We want a foot for a small antenna mast on one of the drone's arms, a level tube 30 mm outside.

Along that tube, measured from the drone's centre, a rubber seal ends at 171 mm and a fork begins at 305 mm. An 8 mm spray hose comes up from below and lies against the tube's underside from 212 mm outward; its bend leaves the foot room up to 198 mm. The foot can be slid on before the fork is fitted. The mast's base is 15 mm across and screws down with an M6 stud 8.5 mm long, its axis upright and through the tube's axis. The antenna weighs 28 g and stands 131 mm above the tube's axis. People will knock it, so allow 10 N sideways.

The tube carries high bending loads and must not be drilled for this. Spray wets everything. One per drone, 100 a year.

Since the tube may not be drilled, the foot has to grip it: a slit ring with a 30.05 mm bore, a 3 mm wall and one M4 screw in an ear. It slides on from the open end, so the ring can stay in one piece. At 16 mm wide it fits between the seal and the hose, from 182 to 198 mm. The screw also lets the mast be set upright.

A knock of 10 N at 131 mm turns the ring on the tube with 1.3 N m, which friction must hold. If it slips, it can be set again and nothing has broken.

On top the ring rises to a flat 25 mm above the axis and 19 mm wide, enough for the 15 mm base. That height gives 10 mm of M6 thread over the tube, so the 8.5 mm stud ends 1.5 mm short of it.

I mill it from 6061 and anodise it.

The part in CadQuery (millimetres):

```python
"""Mast clamp. The tube's axis is y, pointing outward, and z points up; y = 0 is the ring's middle, 190 mm from the drone's centre."""

import math
import cadquery as cq

CLEAR = {3: 3.4, 4: 4.5, 5: 5.5}
SEAT = 0.1  # a tube's seat over the tube
LEAD_IN = 0.4
ROOT_D = 30
TEE_EAR = 8
TEE_EAR_Z = (-7, 5)
TEE_SLIT = 1.2
MAST_CLAMP_W = 16
MAST_BASE = (15, 9)
MAST_DECK = 25


def sin(a):
    return math.sin(math.radians(a))


def cos(a):
    return math.cos(math.radians(a))


def touch(point, r, sense):
    """Where a line from a point touches the circle r about the origin."""
    a = math.degrees(math.atan2(point[1], point[0]) + sense * math.acos(r / math.hypot(*point)))
    return r * cos(a), r * sin(a)


def split_ring(bore, r, width, shoulder, top):
    """A slit clamp on a tube along y. Its ear points along +x, and its back rises to top, shoulder wide each way."""
    low, high = TEE_EAR_Z
    end = (r + TEE_EAR, low)
    ring = (
        cq.Workplane("XZ")
        .moveTo(*touch(end, r, -1))
        .lineTo(*end)
        .lineTo(end[0], high)
        .lineTo(r, high)
        .lineTo(r, r / 2)
        .lineTo(shoulder, top)
        .lineTo(-shoulder, top)
        .lineTo(*touch((-shoulder, top), r, 1))
        .threePointArc((-r, 0), touch(end, r, -1))
        .close()
        .moveTo(0, 0)
        .circle(bore / 2)
        .extrude(width / 2, both=True)
    )
    ring = ring.edges("%CIRCLE").edges(cq.selectors.RadiusNthSelector(0)).chamfer(LEAD_IN)

    slit = cq.Workplane("XY").box(2 * r + 2 * TEE_EAR, 2 * width, TEE_SLIT, centered=(False, True, True))
    ear = cq.Workplane("XY").center(r + TEE_EAR / 2, 0)
    clearance = ear.circle(CLEAR[4] / 2).extrude(high)
    thread = ear.circle(4 / 2).extrude(-r)
    return ring.cut(slit).cut(clearance).cut(thread)


MAST_RING = ROOT_D / 2 + 3

ring = split_ring(ROOT_D + SEAT / 2, MAST_RING, MAST_CLAMP_W, MAST_BASE[0] / 2 + 2, MAST_DECK)
result = ring.cut(cq.Workplane("XY").circle(6 / 2).extrude(MAST_DECK))
```
